This arm carries the probe of a bonding fixture and swings 80° up about a cross shaft. In millimetres from the shaft axis at the channel's front face (x toward the probe, y forward, z up), it holds a 7 mm bush flanged at y 4, an upright 1 mm probe pin at (28.2, −8) with an M3 locking screw from the front at z 14.5, an upright M2 rest screw at (14, −1.25), a 2 mm spring post at (7.8, 4, 14.5) and a 6×7.5×3 finger block, top centre (19, 0.25, 14.5), on one M2 screw. Fifty a year, wiped with isopropyl alcohol, must stop open against a 2 mm channel pin ending at (−5.9, 2.5, −2.2), clear the base at z −9.5 and the clamp lever (behind y −4.25, x below 16; shut, z below 17−0.325x), and take 50 N on the finger at x 16.8.

Everything hangs from one bush, so a 6 mm high beam joins a 3.5 mm cheek round the shaft. Fifty a year pay for no die: the arm is milled from 6061-T6 and left bare. The bush takes the turning wear.

- **Nose:** 14 mm wide, to hold the probe 12 mm behind the front face.
- **Waist:** 7.5 mm wide, which passes the lever with 0.75 mm to spare.
- **Finger slot:** 6.1 mm wide, so the block cannot turn on its single screw. The 3 mm of beam above it takes the thread.
- **Lower corner:** left square, it would sweep 11.3 mm from the shaft and strike the base at 9.5 mm. A 4.5 mm chamfer cuts that to 9.0 mm.
- **Stop:** a curved groove, 2.5 mm wide and 2.3 mm deep, ends on the pin at 80°. A 50 N lift on the finger puts 50 × 16.8 / 6.3 = 133 N there. Only 1.2 mm of cheek remains under the groove, so this is to be tested.

CAD program (CadQuery, mm):

```python
"""Swing arm. Origin on the pivot, in the arm's front face, 4 mm forward of the channel's; x runs away from the probe, y rearward, z up."""

from math import cos, degrees, radians, sin
import cadquery as cq

MID_Y = 3.5  # middle plane of channel, lever and probe, on the whole fixture's y scale, as are FRONT_Y and ARM_Y
CHANNEL_W = 16
WALL = 2.5
FRONT_Y = MID_Y - CHANNEL_W / 2
ARM_BUSH_D = 7
ARM_Y, CHEEK_T = -8.5, 3.5
ARM_X0, ARM_Z0, ARM_Z1 = -31, 11.5, 17.5
LOBE_X0, LOBE_X1, LOBE_Z0, LOBE_CHAMFER = -8, 8.5, -7.5, 4.5
SHOULDER_X, SHOULDER_Z = 1.5, 12
THROAT_W, THROAT_X = 3.6, 1.5
NOSE_W, WAIST_W = 14, 7.5
ARM_STEPS = ((-24.5, NOSE_W), (-21.5, WAIST_W), (-13, WAIST_W), (-6.5, CHEEK_T))
ARM_BLEND_R = 2.2  # round inside corner behind the nose
ARM_MID_Z = (ARM_Z0 + ARM_Z1) / 2
PROBE_X = -28.2
PROBE_Y = MID_Y - ARM_Y
PROBE_HOLE = 1.05
PROBE_BORE = 4
PROBE_BORE_DEPTH = 5
REST_X = -14
REST_Y = FRONT_Y + WALL / 2 - ARM_Y
DIMPLE_X, DIMPLE_D = -13, 1
FINGER_X, FINGER_W, FINGER_T = -19, 6, 3
FINGER_SLOT = FINGER_W + 0.1
POST_X = -7.8
POST_SHANK_D = 2
SWING = 80  # the open arm rests on the stop pin, clear of the shut lever
STOP_D = 2
STOP_R = 6.3
STOP_ANGLE = -20
TRACK_W, TRACK_DEPTH, TRACK_SPARE = 2.5, 2.3, 4  # its groove in the cheek's rear face, with degrees to spare when shut


def arm_outline():
    throat_z = ARM_Z0 - THROAT_W
    throat_x = THROAT_X - THROAT_W / 2
    c = LOBE_CHAMFER
    return (
        cq.Workplane("XZ")
        .polyline([
            (throat_x, ARM_Z0), (ARM_X0, ARM_Z0), (ARM_X0, ARM_Z1), (SHOULDER_X, ARM_Z1), (LOBE_X1, SHOULDER_Z),
            (LOBE_X1, LOBE_Z0 + c), (LOBE_X1 - c, LOBE_Z0),
            (LOBE_X0 + c, LOBE_Z0), (LOBE_X0, LOBE_Z0 + c),
            (LOBE_X0, throat_z - c), (LOBE_X0 + c, throat_z), (throat_x, throat_z),
        ])
        .threePointArc((THROAT_X, ARM_Z0 - THROAT_W / 2), (throat_x, ARM_Z0))
        .close()
    )


def arm_plan():
    return (
        cq.Workplane("XY")
        .polyline([(ARM_X0, 0), (LOBE_X1, 0), (LOBE_X1, CHEEK_T), *ARM_STEPS[::-1], (ARM_X0, NOSE_W)])
        .close()
        .extrude(ARM_Z1, both=True)
        .edges(cq.selectors.NearestToPointSelector((*ARM_STEPS[1], 0)))
        .fillet(ARM_BLEND_R)
    )


def polar(radius, angle, along=0):
    """A point at this radius and angle, moved along the tangent."""
    a = radians(angle)
    return radius * cos(a) - along * sin(a), radius * sin(a) + along * cos(a)


def stop_track():
    """The stop pin's groove, whose round end meets the pin at full swing."""
    play = degrees((TRACK_W - STOP_D) / 2 / STOP_R)
    start = STOP_ANGLE - TRACK_SPARE
    end = STOP_ANGLE + SWING - play
    middle = (start + end) / 2
    inner, outer = STOP_R - TRACK_W / 2, STOP_R + TRACK_W / 2
    return (
        cq.Workplane("XZ", origin=(0, CHEEK_T, 0))
        .moveTo(*polar(outer, start))
        .threePointArc(polar(outer, middle), polar(outer, end))
        .threePointArc(polar(STOP_R, end, TRACK_W / 2), polar(inner, end))
        .threePointArc(polar(inner, middle), polar(inner, start))
        .threePointArc(polar(STOP_R, start, -TRACK_W / 2), polar(outer, start))
        .close()
        .extrude(TRACK_DEPTH)
    )


arm = arm_outline().extrude(-NOSE_W).intersect(arm_plan())
arm = arm.cut(
    cq.Workplane("XY", origin=(LOBE_X0, CHEEK_T, LOBE_Z0))
    .box(LOBE_X1 - LOBE_X0, NOSE_W, ARM_Z0 - LOBE_Z0, centered=False)
)
arm = arm.cut(
    cq.Workplane("XY", origin=(FINGER_X, 0, ARM_Z0))
    .box(FINGER_SLOT, NOSE_W, FINGER_T, centered=(True, False, False))
)
arm = arm.cut(stop_track())

arm = (
    arm.copyWorkplane(cq.Workplane("XZ"))
    .pushPoints([(0, 0)])
    .hole(ARM_BUSH_D)
    .pushPoints([(POST_X, ARM_MID_Z)])
    .hole(POST_SHANK_D)
    .pushPoints([(PROBE_X, ARM_MID_Z)])
    .cboreHole(3, PROBE_BORE, PROBE_BORE_DEPTH)
)
dimple = cq.Solid.makeCone(
    DIMPLE_D / 2, 0, DIMPLE_D / 2, pnt=cq.Vector(DIMPLE_X, 0, ARM_MID_Z), dir=cq.Vector(0, 1, 0)
)
arm = arm.cut(cq.Workplane(obj=dimple))

for x, y, d in ((PROBE_X, PROBE_Y, PROBE_HOLE), (FINGER_X, WAIST_W / 2, 2), (REST_X, REST_Y, 2)):
    arm = arm.copyWorkplane(cq.Workplane("XY", origin=(0, 0, ARM_Z1))).pushPoints([(x, y)]).hole(d)

result = arm
```
